Twelve solenoids in a musical installation each need an upright support that hides as little as possible. Twelve supports a year. Datum: top face of the floor plate, on the support's centre line.

- The floor plate has a pocket 6.6 mm wide, 26.6 mm long and 5 mm deep, with a 1 mm lead-in.
- The plate above has its underside at 89 mm. It is 6 mm thick, with a slot 6.6 by 20.6 mm. Nothing may stand above it.
- The solenoid is 50 high, 40 deep and 35 wide, and weighs 0.32 kg. Its top lies level with the upper plate's underside. The cheek toward the support has M3 threads at ±11 mm, at heights 52 and 82 mm.
- It pushes down with 25 N, on an axis 20 mm from that cheek.
- Coil leads pass 22 mm to one side of the centre line.
- The floor plate must take weight and recoil; any joint in the upper plate only locates.

To stay clear to the eye, the support is laser-cut from 6 mm acrylic, which fits both 6.6 mm openings with 0.6 mm play. Cast sheet sold as 6 mm can be up to 1 mm thicker, so measure it before cutting and use none over 6.4 mm.

The body is 36 by 89 mm and fills the height between the plates. Its shoulders stand on the floor plate and carry the push. The lower tab is 4 mm long in a 5 mm pocket, so it can't take the load. The upper tab is 5.5 mm long and stays 0.5 mm below the plate's top. That plate is cast acrylic too and can be up to 1 mm thinner than 6 mm, so cut it from sheet that measures at least 5.6 mm, or the tab may stand out above it. Both are 20 mm wide with 1 mm chamfers to lead them in.

Four 3.4 mm holes match the M3 threads. The solenoid's axis lies 23 mm from the sheet's middle, so 25 N and the solenoid's weight of 3.1 N give at most 646 N mm. Across two holes the section is 29.2 by 6 mm, with a modulus of 175 mm³: 3.7 MPa, which is low for acrylic. At 18 mm half width the body clears the leads by 4 mm.

The part in build123d (millimetres):

```python
"""Solenoid bracket, drawn lying flat: y is the height above the floor plate's top, x = 0 the centre line, and z the sheet's thickness."""

from types import SimpleNamespace
from build123d import *

CLEAR = 6  # cast acrylic, for this part and the plate above
EDGE = 0.5  # the upper tab ends so far below the plate's top
HOLE = {3: 3.4, 4: 4.5, 5: 5.5, 6: 6.6}  # clearance holes
TAB_DOWN = 4
TAB_LEAD = 1
POST_L = 89
BRACKET_W, BRACKET_TAB = 36, 20
CUP_FLOOR = 9
JAM_NUT_H = 2
BIG = SimpleNamespace(length=50, depth=40, width=35, wall=2.5, coil=33, plunger=12, pole=14, gap=8, stroke=8, rod=5, thread=4, tip=JAM_NUT_H + CUP_FLOOR,
                      tail=22, spring=10, spring_d=(13.5, 20), clip=18, tab=15, bead=18, holes=[(y, z) for y in (-11, 11) for z in (-7, -37)])
SETTING_SLOT_W = 4.4
width = BRACKET_W
height = POST_L
tab = BRACKET_TAB
solenoid = BIG
solenoid_top = POST_L
setting = 0

with BuildPart() as bracket:
    with BuildSketch() as outline:
        with Locations((0, -TAB_DOWN)):
            Rectangle(tab, TAB_DOWN + height + CLEAR - EDGE, align=(Align.CENTER, Align.MIN))
        chamfer(outline.vertices(), TAB_LEAD)
        Rectangle(width, height, align=(Align.CENTER, Align.MIN))
        with Locations(*[(y, solenoid_top + z) for y, z in solenoid.holes]):
            if setting:
                SlotCenterToCenter(setting, SETTING_SLOT_W, rotation=90, mode=Mode.SUBTRACT)
            else:
                Circle(HOLE[3] / 2, mode=Mode.SUBTRACT)
    extrude(amount=CLEAR)

result = bracket.part
```
